A garden solar panel stands on a short upright plastic tube, and this part is the foot that anchors it in lawn soil. The tube is 20 mm outside with a 17 ± 0.2 mm bore and a square sawn end; the joint must pass a hand's thrust into the ground through that end, yet let the owner swivel the tube and pull it off without tools. Wind puts 12 N on the panel 150 mm above the ground, from any side, and the part stays in wet soil from -10 to 45 °C; we need 60,000 a year.

The wind gives 12 × 0.15 = 1.8 Nm at soil level. I mould the spike in PP-GF30, which is stiff and doesn't mind wet soil. Four crossed fins, 20 mm across, resist bending from any side without a thick core. At the waist they are 18 mm across and about 2.6 mm thick: 1,800 / (2.6 × 18² / 6) gives about 13 MPa.

A 36 mm flange stops the spike at the surface and carries the tube's end, so thrust doesn't load the push fit. It has three 3.5 mm holes.

The spigot is 16.2 mm across, loose in any tube. Two pairs of ridges, 17.3 mm across, do the gripping: they spring the tube slightly oval, with 0.1 to 0.5 mm of interference over the bore's tolerance. The spigot is hollow to keep its wall even. The mould parts through two fins and the other two need draft, so all four thin outward from 2.8 to 2.5 mm, and the flange thins too.

The part in CadQuery (millimetres):

```python
"""Spike. z = 0 is its point; the ground is at the flange's underside, z = 124.6."""

from math import radians, tan
import cadquery as cq

DRAFT = 1
POLE_D = 20
POLE_WALL = 1.5
POLE_BORE = POLE_D - 2 * POLE_WALL
SPIGOT_D = 16.2
SPIGOT_BORE = 12.6
SPIGOT_L = 21
SPIKE_FLOOR = 1.5
RIDGE_D, RIDGE_R, RIDGE_SPREAD = POLE_BORE + 0.3, 1, 20  # tight in any bore within 0.2
SPIKE_L = 127
FLANGE_D = 36
FLANGE_T = 2.4
FLANGE_HOLES, FLANGE_HOLE_D, FLANGE_HOLE_R, FLANGE_HOLE_START = 3, 3.5, 14.5, 135
FIN_R, FIN_ROOT, FIN_EDGE, POINT_L, WAIST = 10, 2.8, 2.5, 58, (83, 111)


def spigot_bore(floor):
    deep = SPIGOT_L - floor
    return turned((0, floor), (SPIGOT_BORE / 2 - deep * tan(radians(DRAFT)), floor), (SPIGOT_BORE / 2, SPIGOT_L), (0, SPIGOT_L))


def spigot(sunk, floor):
    """Hollow plug, z = 0 at the pole's end. Two pairs of ridges spring the tube slightly oval: it pulls off and swivels by hand"""
    body = SPIGOT_D / 2
    plug = cq.Workplane("XY", origin=(0, 0, -sunk)).circle(body).extrude(SPIGOT_L + sunk)
    for start in (-RIDGE_SPREAD, RIDGE_SPREAD):
        plug = plug.union(
            cq.Workplane("XY").polarArray(RIDGE_D / 2 - RIDGE_R, start, 360, 2).circle(RIDGE_R).extrude(SPIGOT_L)
        )
    return plug.intersect(
        turned((0, -sunk), (POLE_D / 2, -sunk), (POLE_D / 2, SPIGOT_L - 8), (body - 0.4, SPIGOT_L), (0, SPIGOT_L))
    ).cut(spigot_bore(floor))


def turned(*profile):
    """A solid of revolution about z, from (radius, z) points."""
    return cq.Workplane("XZ").polyline(profile).close().revolve(360, (0, 0, 0), (0, 1, 0))


flange_z = SPIKE_L - FLANGE_T / 2
blade = (
    cq.Workplane("XZ")
    .moveTo(0, 0)
    .lineTo(0, flange_z)
    .lineTo(FIN_R, flange_z)
    .lineTo(FIN_R, WAIST[1])
    .lineTo(FIN_R - 1, WAIST[1] - 4)
    .lineTo(FIN_R - 1, WAIST[0] + 4)
    .lineTo(FIN_R, WAIST[0])
    .lineTo(FIN_R, POINT_L)
    .tangentArcPoint((0.8, 0), relative=False)
    .close()
    .revolve(360, (0, 0, 0), (0, 1, 0))
)

fins = (
    cq.Workplane("XY")
    .polyline([(0, -FIN_ROOT / 2), (FIN_R + 1, -FIN_EDGE / 2), (FIN_R + 1, FIN_EDGE / 2),
               (0, FIN_ROOT / 2), (-FIN_R - 1, FIN_EDGE / 2), (-FIN_R - 1, -FIN_EDGE / 2)])
    .close()
    .extrude(SPIKE_L)
)
cross = (
    fins.union(fins.rotate((0, 0, 0), (0, 0, 1), 90))
    .edges("|Z")
    .edges(cq.selectors.BoxSelector((-FIN_ROOT, -FIN_ROOT, 0), (FIN_ROOT, FIN_ROOT, SPIKE_L)))
    .fillet(0.7)
)

# it thins from the parting line outward, for draft
flange_draft = (
    cq.Workplane("YZ", origin=(0, 0, flange_z))
    .polyline([(0, FLANGE_T / 2), (-FLANGE_D, FLANGE_T / 3), (-FLANGE_D, -FLANGE_T / 3),
               (0, -FLANGE_T / 2), (FLANGE_D, -FLANGE_T / 3), (FLANGE_D, FLANGE_T / 3)])
    .close()
    .extrude(FLANGE_D, both=True)
)
flange_holes = (
    cq.Workplane("XY")
    .polarArray(FLANGE_HOLE_R, FLANGE_HOLE_START, 360, FLANGE_HOLES)
    .circle(FLANGE_HOLE_D / 2)
    .extrude(SPIKE_L + 1)
)
flange = (
    cq.Workplane("XY", origin=(0, 0, flange_z))
    .cylinder(FLANGE_T + 0.1, FLANGE_D / 2)
    .edges("%CIRCLE")
    .fillet(1)
    .intersect(flange_draft)
    .cut(flange_holes)
)

plug = spigot(FLANGE_T / 2, SPIKE_FLOOR).rotate((0, 0, 0), (0, 0, 1), 90).translate((0, 0, SPIKE_L))

result = blade.intersect(cross).union(flange).union(plug)
```
